Between a hard prosthetic socket and the limb in its silicone sleeve there must be padding; this part is the half on the inner side of a right leg, and meets its other half on the front midline. Heights are from the socket's underside. The hard wall inside is an oval of about 116 × 108 mm at 100 mm height. A backing plate 3 mm thick ends at 287 mm, and above it the outer wall alone runs on to 322 mm at the side and 272 mm in front. At 100 mm height the padding should leave a girth of 29 cm, and it must yield for thicker limbs. No hard edge may touch the knee. The socket opens at the back. The wearer sweats, and the padding is taken out for washing. 1,500 a year.

The wall at 100 mm height is about 352 mm round and the limb's room should be 290, so the padding there has to average (352 − 290) / 2π, or 10 mm. Higher up the limb is fuller and needs less. I make it a 4.5 mm layer with 5.5 mm more low down, fading out between 120 and 220 mm, and thickest over the shin.

Sponge foam yields for a thicker limb and springs back. It is pressed in a shut mould, which gives the changing thickness directly; cut sheet would need several glued layers.

The top edge runs from 301 mm in front to 343 mm at the side, well beyond the hard wall. Beside the knee the foam's rear edge stands at least 2 mm beyond the hard wall. About 7 mm further forward it would stop up to 3.5 mm short of the wall from about 250 to 305 mm height, and the wall's bare edge could touch the knee. Where the backing plate stops, the foam steps out 2.8 mm to lie against the outer wall, and it swells 4.5 mm forward over the wall's front edge below the kneecap. Thirty 4 mm holes let sweat and water through to the wall behind. They reach 30 mm in from the socket's outer face, because at the foremost ones at 80 and 110 mm height the foam is thick and slants, and reaches about 28 mm in; at 25 mm those would open over only about half their width. The rear edge slants: on the foam's outer face it stops 5 to 8 mm short of the midline at the back, but on the inner face it meets the other half there, up to about 180 mm height. The halves only touch there, so the socket can open.

The model, in CadQuery:

```python
"""Inner insert."""

import math
import cadquery as cq

SOCKET = [(0, -47, 34, 45), (24, -61, 46, 55), (36, -67, 52, 57), (60, -70, 53, 58), (164, -82, 58, 65), (220, -87, 58, 68), (290, -94, 53, 68), (324, -89, 40, 59), (356, -78, 21, 50)]
WING, WING_RISE = 45, (205, 250)  # above the calf the rear half of the oval is so much longer: the wings run back beside the knee, and it can bend
WALL = 3.5  # the hard outer wall, a panel on each side
LAP = 0.06  # between two layers that lie on each other
STIFFENER_T = 3
INSERT_T = 4.5
PADDING, PADDING_ENDS = 5.5, (120, 220)  # the insert is so much thicker low down, most over the shin
LINING = -WALL - LAP  # outer face of what lies just inside the panels
INSERT_TOP = [(0, 301), (10, 307), (21, 319), (34, 331), (52, 340), (73, 343), (93, 343), (111, 338), (123, 330), (132, 317), (136, 297), (137, 262), (138, 236), (147, 214), (170, 204)]  # beside the knee it stands beyond the hard wall's rear edge
INSERT_REAR = [(170, 204), (172, 130), (171, 56)]
INSERT_FOOT = [(171, 56), (135, 52), (90, 50), (45, 50), (0, 50)]
INSERT_FLARE = (282, 304)  # between these heights the insert moves out onto the brim
KNEE_BULGE, KNEE_BULGE_AT = 4.5, (272, 292)  # over the panels' front edges it swells forward
PERFORATIONS = [(angle, h) for h in range(80, 260, 30) for angle in (54, 72, 90, 108, 126)]
PERFORATION_D = 4


def sin(angle):
    return math.sin(math.radians(angle))


def cos(angle):
    return math.cos(math.radians(angle))


def smoothed(rows):
    """Rows of sizes, with the corners between them rounded off."""
    for _ in range(5):
        rows = [rows[0], *(tuple(u + (v - u) * t for u, v in zip(a, b)) for a, b in zip(rows, rows[1:]) for t in (0.25, 0.75)), rows[-1]]
    return rows


SOCKET_ROWS = smoothed(SOCKET)


def between(rows, marks, mark):
    """The row at mark, where each row has its own in marks."""
    k = min(max(sum(m <= mark for m in marks), 1), len(rows) - 1)
    t = (mark - marks[k - 1]) / (marks[k] - marks[k - 1])
    return [u + (v - u) * t for u, v in zip(rows[k - 1], rows[k])]


def eased(value, start, end):
    """Rises smoothly from 0 at start to 1 at end."""
    t = min(max((value - start) / (end - start), 0), 1)
    return t * t * (3 - 2 * t)


def socket_row(h):
    return between(SOCKET_ROWS, [row[0] for row in SOCKET_ROWS], h)[1:]


def socket_oval(h, off=0):
    """Centre and half axes of the ellipse at height h that stands off the socket's outer face by off."""
    grow = [off * math.hypot(1, (v - u) / 10) for u, v in zip(socket_row(h - 5), socket_row(h + 5))]
    front, rear, side = (size + way * by for size, way, by in zip(socket_row(h), (-1, 1, 1), grow))
    return (front + rear) / 2, (rear - front) / 2, side


def wing(h, behind):
    return WING * eased(h, *WING_RISE) * behind


def on_socket(angle, h, off=0):
    centre, a, b = socket_oval(h, off)
    radius = 1 / math.hypot(cos(angle) / (a + wing(h, cos(angle) < 0)), sin(angle) / b)
    return cq.Vector(centre - radius * cos(angle), -radius * sin(angle), h)


def socket_body(off=0, flare=0, padding=0):
    """The socket as a solid, larger all round by off, by flare more above the stiffeners, and by padding less low down."""
    sections = []
    for h in range(-10, 361, 10):
        pad = padding * (1 - eased(h, *PADDING_ENDS))
        centre, a, b = socket_oval(h, off + flare * eased(h, *INSERT_FLARE) - pad)
        bulge = KNEE_BULGE * eased(h, *KNEE_BULGE_AT) if flare else 0
        points = [cq.Vector(centre + pad / 2 + (a + wing(h, cos(turn) > 0)) * cos(turn) - bulge * (abs(turn - 180) < 24), b * sin(turn), h) for turn in range(0, 360, 24)]
        sections.append(cq.Wire.assembleEdges([cq.Edge.makeSpline(points, periodic=True, parameters=list(range(16)))]))
    return cq.Solid.makeLoft(sections)


def curve(points, steps_of):
    """A spline through points, paced like the outline steps_of (a degree there is about 1.1 mm)."""
    parameters = [0.0]
    for a, b in zip(steps_of, steps_of[1:]):
        parameters.append(parameters[-1] + math.hypot((b[0] - a[0]) * 1.1, b[1] - a[1]))
    return cq.Edge.makeSpline(points, parameters=parameters)


def trim(runs, off=0):
    """A tapered prism that cuts an outline out of the socket's wall, seen from the side.
    The runs start and end at the front edge."""
    spots = [on_socket(*spot, off) for run in runs for spot in run]
    middle = sum(spots, cq.Vector()) / len(spots)

    def carried(point, depth):
        return cq.Vector(
            middle.x + (point.x - middle.x) * (depth + 70) / (70 - point.y),
            -depth,
            middle.z + (point.z - middle.z) * (depth + 500) / (500 - point.y),
        )

    ends = []
    for depth in (-5, 100):
        edges = [curve([carried(on_socket(*spot, off), depth) for spot in run], run) for run in runs]
        first, last = edges[0].startPoint(), edges[-1].endPoint()
        ahead = cq.Vector(-25, 0, 0)
        corners = [last, last + ahead, first + ahead, first]
        edges += [cq.Edge.makeLine(a, b) for a, b in zip(corners, corners[1:])]
        ends.append(cq.Wire.assembleEdges(edges))
    return cq.Solid.makeLoft(ends, True)


def slab(x, y, z):
    """A block between two values on each axis."""
    return cq.Workplane("XY").box(x[1] - x[0], y[1] - y[0], z[1] - z[0], centered=False).translate((x[0], y[0], z[0]))


def insert_layers():
    outer = LINING - STIFFENER_T - LAP
    return socket_body(outer, STIFFENER_T - 0.2), socket_body(outer - INSERT_T, STIFFENER_T - 0.2, PADDING)


def perforations():
    spots = [on_socket(*spot) for spot in PERFORATIONS]
    return cq.Workplane("XZ").pushPoints([(spot.x, spot.z) for spot in spots]).circle(PERFORATION_D / 2).extrude(100)


outer, inner = insert_layers()
result = (
    cq.Workplane(obj=outer)
    .intersect(trim([INSERT_TOP, INSERT_REAR, INSERT_FOOT], LINING))
    .cut(inner)
    .intersect(slab((-150, 120), (-120, -LAP), (0, 380)))
    .cut(perforations())
)
```
